The free end of an actuator's lead screw needs steadying inside the hollow rod that slides over it. Design the guide that does this.

Measure from the screw's end shoulder, which is Ø8.3. A Ø6 journal runs forward from it, with a groove for a 4 mm E-clip (Ø9 outside) starting at 3.6 mm. The screw turns at 144 rpm. The rod doesn't turn; its bore is Ø15 aluminium, and it slides 200 mm past the guide. In assembly, the rod is pushed over the guide from the front. At the closed end stop, a hollow plug in the rod comes to 3.9 mm from the shoulder. At the open end stop, the drive nut comes to 0.5 mm behind it.

The load is only part of the screw's own weight, a newton or two. There is grease, and no water. Quantity: 20,000 a year, at a few cents each.

A newton or two at low speed needs no bearing, only a slippery ring that is cheap to make. Moulded acetal does this, running on the steel journal and against the aluminium bore with some grease.

The ring is Ø14.7 in the Ø15 bore, so it steadies the screw without gripping the rod. Its bore is 6.2 to 6.3 mm, a loose fit on the journal. The clip's groove limits the length to 3.5 mm. The front edge tapers to Ø13.5 and leads the rod over it.

A solid ring would be over 4 mm thick radially and would sink as it cools. An annular recess, 1.75 mm deep in the rear face, leaves two walls of about 1.45 mm. One side has a flat 0.6 mm below the rim for the gate, so its mark can't scrape the rod.

The part in build123d (millimetres):

```python
"""Tip guide."""

from build123d import *

GATE_ROOM = 0.6  # for a gate's vestige, where a moulding slides or seats
SLIDER_DRAFT = 0.6
TIP_D = 6
GUIDE_D = 14.7
GUIDE_L = 3.5


def drafted(sketch, start, end, draft=0):
    """The sketch drawn from one height to another, narrowing by the draft."""
    with BuildPart() as part:
        extrude(sketch, abs(end - start), dir=(0, 0, 1), taper=draft)
        if end < start:
            mirror(about=Plane.XY, mode=Mode.REPLACE)
    return Pos(0, 0, start) * part.part


def half_section(*corners):
    """What is revolved about z: corners as (diameter, z)."""
    with BuildSketch(Plane.XZ) as sketch:
        with BuildLine():
            Polyline(*[(d / 2, z) for d, z in corners], close=True)
        make_face()
    return sketch.sketch


def gate_flat(diameter, length):
    """What a round moulding loses on +x, so that its gate stays clear of the bore round it."""
    with BuildSketch() as sketch:
        with Locations((diameter / 2 - GATE_ROOM, 0)):
            Rectangle(diameter, diameter, align=(Align.MIN, Align.CENTER))
    return drafted(sketch.sketch, 0, length, -SLIDER_DRAFT)


with BuildPart() as part:
    revolve(half_section(
        (TIP_D + 0.3, 0), (9.2, 0), (9.4, GUIDE_L / 2), (11.6, GUIDE_L / 2), (11.8, 0), (GUIDE_D, 0),
        (GUIDE_D - 0.08, GUIDE_L - 0.6), (GUIDE_D - 1.2, GUIDE_L), (TIP_D + 0.2, GUIDE_L)), Axis.Z)
    add(gate_flat(GUIDE_D, GUIDE_L), mode=Mode.SUBTRACT)

result = part.part
```
